On the nose of a children's ride, low over the floor, a plain dark panel carries the operator's own lettering film. It lies in a recess of 254 × 76 mm, 4 mm deep, with 5 mm corner radii. Four M5 screws with 11.8 mm flanged heads hold it, on a pattern of 234 × 56 mm about the recess's centre. Each screw runs inside an aluminium sleeve of 7.9 mm outside diameter, which comes up through the recess floor and can be cut to any length. Shoes and trolleys knock against it, it gets wet, and operators change it when the lettering does. One per machine, 200 a year.

A flat face for film, changed now and then, calls for the simplest sheet part. I take black ABS, 3 mm thick, cut on a CNC router with no tool of its own; a laser would melt its edges and give off toxic fumes. It stands knocks better than acrylic, and in the 4 mm recess its face stays 1 mm below the rim, which shields its edges; only the screw heads stand about 2 mm proud.

The panel is 252 × 74 mm, which leaves 1 mm all round for the moulded recess's scatter. Its corners have a 4 mm radius to clear the recess's 5.

The four holes are 8.5 mm, so the sleeves pass through and the screw heads tighten on metal. The 11.8 mm flange still overlaps the plastic all round and holds it without squeezing it.

CAD program (build123d, mm):

```python
"""Sign."""

import math
from collections import namedtuple
from build123d import *

Z = Vector(0, 0, 1)
SIDES = (1, -1)
CUT = Mode.SUBTRACT
PANEL = 3
SLEEVE_HOLE = 8.5
SIGN_HALF = (126, 37)
Spot = namedtuple("Spot", "at out")  # a place on a face, and the way out of that face
Bore = namedtuple("Bore", "at out d depth tap ream", defaults=(False, False))
Window = namedtuple("Window", "plane points depth")  # routed from the plane's +z side


def spots(out, *points):
    return [Spot(Vector(p), Vector(out).normalized()) for p in points]


def bores(places, d, depth, **how):
    return [Bore(s.at, s.out, d, depth, **how) for s in places]


def holes(points, d, t, **how):
    """Through holes in a flat piece that lies on z = 0."""
    return bores(spots(Z, *[(u, v, t) for u, v in points]), d, t, **how)


def grid(du, dv, centre=(0, 0)):
    return [(centre[0] + a * du / 2, centre[1] + b * dv / 2) for a in SIDES for b in SIDES]


def box(u0, u1, v0, v1, r=0):
    return [(u0, v0, r), (u1, v0, r), (u1, v1, r), (u0, v1, r)]


def outline(points, inset=0.0):
    """The face inside a polygon of (u, v, corner radius), drawn in all round by inset."""
    if sum(a[0] * b[1] - a[1] * b[0] for a, b in zip(points, points[1:] + points[:1])) < 0:
        points = points[::-1]
    corners, count = [Vector(u, v) for u, v, _ in points], len(points)
    sides = [corners[(k + 1) % count] - corners[k] for k in range(count)]
    ways = [s.normalized() for s in sides]
    turns = [math.atan2(ways[k - 1].cross(ways[k]).Z, ways[k - 1].dot(ways[k])) for k in range(count)]
    wanted = [points[k][2] * math.tan(abs(turns[k]) / 2) for k in range(count)]
    room = [min(1, sides[k].length / max(wanted[k] + wanted[(k + 1) % count], 1e-9)) for k in range(count)]
    runs = []
    for k in range(count):
        reach, before, after = wanted[k] * min(room[k - 1], room[k]), Z.cross(ways[k - 1]), Z.cross(ways[k])
        radius, inward = reach / math.tan(turns[k] / 2), (before + after).normalized()
        if reach and (radius - inset) * radius > 0.01:
            centre = corners[k] - ways[k - 1] * reach + before * radius
            runs.append([centre - way * (radius - inset) for way in (before, inward, after)])
        else:
            runs.append([corners[k] + inward * (inset / math.cos(turns[k] / 2))])
    edges = []
    for run, following in zip(runs, runs[1:] + runs[:1]):
        if len(run) == 3:
            edges.append(Edge.make_three_point_arc(*run))
        if (following[0] - run[-1]).length > 1e-4:
            edges.append(Edge.make_line(run[-1], following[0]))
    return Face(Wire(edges)).clean()


def slab(points, start, end, edge=0, w=0, plane=Plane.YZ):
    """An outline on the plane, from start to end across it, with rounded edges; w: the face that far inside."""
    with BuildPart() as body:
        with BuildSketch(plane.offset(start + w)):
            add(outline(points, w))
        extrude(amount=end - start - 2 * w)
        if edge > w:
            rims = body.edges().group_by(Axis(plane.origin, plane.z_dir))
            fillet(rims[0] + rims[-1], edge - w)
    return body.part


def cutter(cut):
    if isinstance(cut, Window):
        return slab(cut.points, -cut.depth, 1, plane=cut.plane)
    return Solid.make_cylinder(cut.d / 2, cut.depth + 2, Plane(cut.at + cut.out, z_dir=-cut.out))


def pierced(blank, cuts):
    with BuildPart() as piece:
        add(blank)
        if cuts:
            add([cutter(c) for c in cuts], mode=CUT)
    return piece.part


SIGN_SCREWS = grid(2 * SIGN_HALF[0] - 18, 2 * SIGN_HALF[1] - 18)
SIGN_CUTS = holes(SIGN_SCREWS, SLEEVE_HOLE, PANEL)
points = box(-SIGN_HALF[0], SIGN_HALF[0], -SIGN_HALF[1], SIGN_HALF[1], 4)
t = PANEL
cuts = SIGN_CUTS

result = pierced(slab(points, 0, t, plane=Plane.XY), cuts)
```
